Midway in a small gear train, this shaft takes up to 3.6 mN m from a pressed-on wheel and passes it to a 20-tooth gear of module 0.3 and 20° pressure angle, its teeth shifted in by 0.55 modules, on an axis 4.2 mm away, stepping down 2.5 to 1 at up to 6,600 rpm. Measured rearward from the housing's floor face, the driven gear's teeth lie from 0.35 to 1.85 mm, and the wheel, 1.4 mm wide with a 2 mm bore, belongs at 2.3 to 3.7 mm. The floor has a 1.2 mm bearing hole, 1.45 mm deep; a 1 mm plate with another 1.2 mm hole starts at 4 mm, and the motor's face closes it at 5 mm. The train is greased for life. Build rate: 30,000 a year.

A 2.5:1 step to 20 teeth makes the driver an 8-tooth pinion, and its root is only 1.98 mm across. Bored for a separate 1.2 mm shaft, it would keep under 0.4 mm of wall, so pinion and shaft are one piece. Free-cutting steel 11SMnPb30 is turned in one chucking, which keeps journals, wheel seat and blank concentric, and then hobbed.

The teeth are 2.2 mm long and overlap the driven gear at both sides, whatever the end float. They are shifted out by 0.55 modules to avoid undercut, with a tip diameter of 3.24 mm. Their ends form the stop for the wheel, which is pressed on a 2.02 mm seat.

The journals are 1.17 mm, with 0.03 mm of play. The shoulders leave 0.1 mm to floor and plate, so the shaft floats by 0.2 mm in all. Its ends stop short of the blind hole's bottom and of the motor's face.

The model, in CadQuery:

```python
"""Layshaft, along Z toward the motor. Its front end is z = 0; the housing's floor face, the brief's datum, is at z = 1.3."""

from math import acos, cos, degrees, pi, radians, sin, tan
import cadquery as cq

seat_d = 2
press = 0.02
module, pressure_angle, backlash = 0.3, 20, 0.015
pinion_teeth, shift = 8, 0.55  # the pinions are shifted out, free of undercut, and the wheels in
topping = 0.15
pinion_d = module * (pinion_teeth + 2 * (1 + shift - topping))
journal_d, journal_play, journal_deep, lay_float = 1.2, 0.03, 1.45, 0.2
output_w = 1.5
gear_plate_t = 1
cup_h = 4
motor_x = 47
gear_plate_x = motor_x - gear_plate_t
cup_x = gear_plate_x - cup_h
output_x = cup_x + 0.35
wheel_x = output_x + output_w + 0.45
layshaft_x = cup_x - journal_deep + 0.15


def polar(r, angle):
    return r * cos(radians(angle)), r * sin(radians(angle))


def turned(*profile):
    """A solid of revolution about Z through (diameter, z) points."""
    points = [(d / 2, z) for d, z in profile]
    return cq.Workplane("XZ").polyline(points).close().revolve(360, (0, 0), (0, 1))


def gear_outline(teeth, shift, outside):
    """Involute spur teeth, the first one on +X."""
    alpha = radians(pressure_angle)
    pitch_r, tip = module * teeth / 2, outside / 2
    base, root = pitch_r * cos(alpha), pitch_r + module * (shift - 1.25)
    thick = module * (pi / 2 + 2 * shift * tan(alpha)) - backlash

    def half_angle(r):
        roll = acos(min(base / r, 1))
        return degrees(thick / 2 / pitch_r + tan(alpha) - alpha - tan(roll) + roll)

    flank = [base + (tip - base) * f for f in (0, 0.15, 0.4, 0.7, 1)]
    foot_angle = half_angle(base)
    outline = cq.Workplane("XY").moveTo(*polar(root, -foot_angle))
    for middle in (360 * k / teeth for k in range(teeth)):
        up = [polar(r, middle - half_angle(r)) for r in flank]
        down = [polar(r, middle + half_angle(r)) for r in reversed(flank)]
        outline = (
            outline.lineTo(*up[0])
            .threePointArc(up[1], up[2])
            .threePointArc(up[3], up[4])
            .threePointArc(polar(tip, middle), down[0])
            .threePointArc(down[1], down[2])
            .threePointArc(down[3], down[4])
            .lineTo(*polar(root, middle + foot_angle))
            .threePointArc(polar(root, middle + 180 / teeth), polar(root, middle + 360 / teeth - foot_angle))
        )
    return outline.close()


layshaft_teeth = (cup_x + lay_float / 2 - layshaft_x, wheel_x - layshaft_x)


def layshaft_outline():
    """The layshaft without its teeth as (diameter, z): journal, wheel seat, journal."""
    d, seat = journal_d - journal_play, seat_d + press
    stop = layshaft_teeth[1]
    shoulder, end = gear_plate_x - lay_float / 2 - layshaft_x, motor_x - lay_float / 2 - 0.03 - layshaft_x
    return [(0, 0), (d - 0.2, 0), (d, 0.1), (d, stop), (seat, stop), (seat, shoulder - 0.3), (seat - 0.3, shoulder),
            (d, shoulder), (d, end - 0.1), (d - 0.2, end), (0, end)]


def make_layshaft():
    start, stop = layshaft_teeth
    pinion = gear_outline(pinion_teeth, shift, pinion_d).extrude(stop - start).translate((0, 0, start))
    return turned(*layshaft_outline()).union(pinion)


result = make_layshaft()
```
